- Holds the middle of a spray pipe in front of a brush hood, on a robot that washes solar panels. The pipe's ends are held elsewhere.
- Datum: the brush axis at mid-length; x along it, y to the rear, z up.
- Pipe: 20 across, along x, at y −90, z 71. It is pushed in endwise.
- Hood: 1.5 mm sheet with an outer radius of 91.5 about the datum, up to 20 degrees ahead of the top. Its lip then bends down and ends at y −38.5, z 78.
- Hood holes: two of 3.4 at x ±26, 12 degrees ahead of the top. Only the inside of the hood is open to a screwdriver.
- Pipe clamps cover x ±21.5 and begin again at ±110.
- Brush: 166 across the bristles, turning about the datum under the hood.
- A hand may lean on the pipe with 50 N.
- Sun and water. 100 a year.

A saddle 76 mm wide lies on the hood, its underside cut to the same 91.5 radius. Screws come from inside the hood, so the saddle holds two M3 heat-set inserts at x ±26.

From its front edge an upright plate, 112 wide and 8 thick, stands 1 mm ahead of the hood's lip. Two arms run from it to the pipe. Each is 30 mm wide, from x 28 to 58, which leaves 6.5 mm to the clamp in the middle. They close fully round the pipe in a 20.4 bore with 4.3 mm of wall, so the pipe slides through and needs no fastening here. The arms' roots pass the bristles with 1.2 mm to spare.

A 50 N push on the pipe acts 59 mm ahead of the line where the hood's curve ends, and the screws sit 13 mm behind that line. That gives about 230 N, or 115 per insert.

Powder-printed PA12 makes saddle, plate and eyes in one piece without supports.

The model, in FreeCAD:

```python
"""Pipe bracket."""

import FreeCAD as App
import Part
from FreeCAD import Vector
from math import cos, radians, sin

X = Vector(1, 0, 0)
BOTH = (1, -1)
HOOD_R = 90
HOOD_T = 1.5
HOOD_SCREW_X, HOOD_SCREW_WAY = 26, Vector(0, -sin(radians(12)), cos(radians(12)))
PIPE_Y = -90
PIPE_Z = 71
PIPE_D = 20


def round_edges(shape, radius, *middles):
    """The shape with the edges that have these midpoints rounded."""
    edges = [e for e in shape.Edges if any((e.CenterOfMass - m).Length < 0.001 for m in middles)]
    return shape.makeFillet(radius, edges)


def link_outline(a, ra, b, rb):
    """Two circles and the tangents between them."""
    along = (b - a).normalize()
    lean = (ra - rb) / (b - a).Length
    sides = [along * lean + X.cross(along) * (s * (1 - lean * lean) ** 0.5) for s in BOTH]
    a0, a1 = [a + side * ra for side in sides]
    b0, b1 = [b + side * rb for side in sides]
    edges = [
        Part.Arc(a0, a - along * ra, a1).toShape(),
        Part.LineSegment(a1, b1).toShape(),
        Part.Arc(b1, b + along * rb, b0).toShape(),
        Part.LineSegment(b0, a0).toShape(),
    ]
    return Part.Face(Part.Wire(edges))


def rod(at, along, d, length):
    return Part.makeCylinder(d / 2, length, at, along)


def insert_hole(at, along, d, length):
    """For a heat-set insert, with room under it for the screw's tip."""
    return rod(at, along, d + 1, length + 1.5)


plate = Part.makeBox(112, 8, 19, Vector(-56, -47.5, 74))
plate = round_edges(plate, 12, Vector(56, -43.5, 93), Vector(-56, -43.5, 93))

pad = Part.makeBox(76, 32, 11, Vector(-38, -44, 86))
pad = round_edges(pad, 2, Vector(0, -12, 97))
pad = round_edges(pad, 3, Vector(0, -44, 97))

bracket = plate.fuse(pad).removeSplitter()
bracket = bracket.cut(rod(Vector(-60, 0, 0), X, 2 * (HOOD_R + HOOD_T), 120))
for s in BOTH:
    x = s * 43 - 15
    link = link_outline(Vector(x, PIPE_Y, PIPE_Z), 14.5, Vector(x, -47, 77), 6)
    bracket = bracket.fuse(link.extrude(X * 30)).removeSplitter()
    at = HOOD_SCREW_WAY * (HOOD_R + HOOD_T - 0.1) + X * (s * HOOD_SCREW_X)
    bracket = bracket.cut(insert_hole(at, HOOD_SCREW_WAY, 3, 4))
bracket = bracket.cut(rod(Vector(-60, PIPE_Y, PIPE_Z), X, PIPE_D + 0.4, 120))

result = bracket.removeSplitter()
Part.show(result)
```
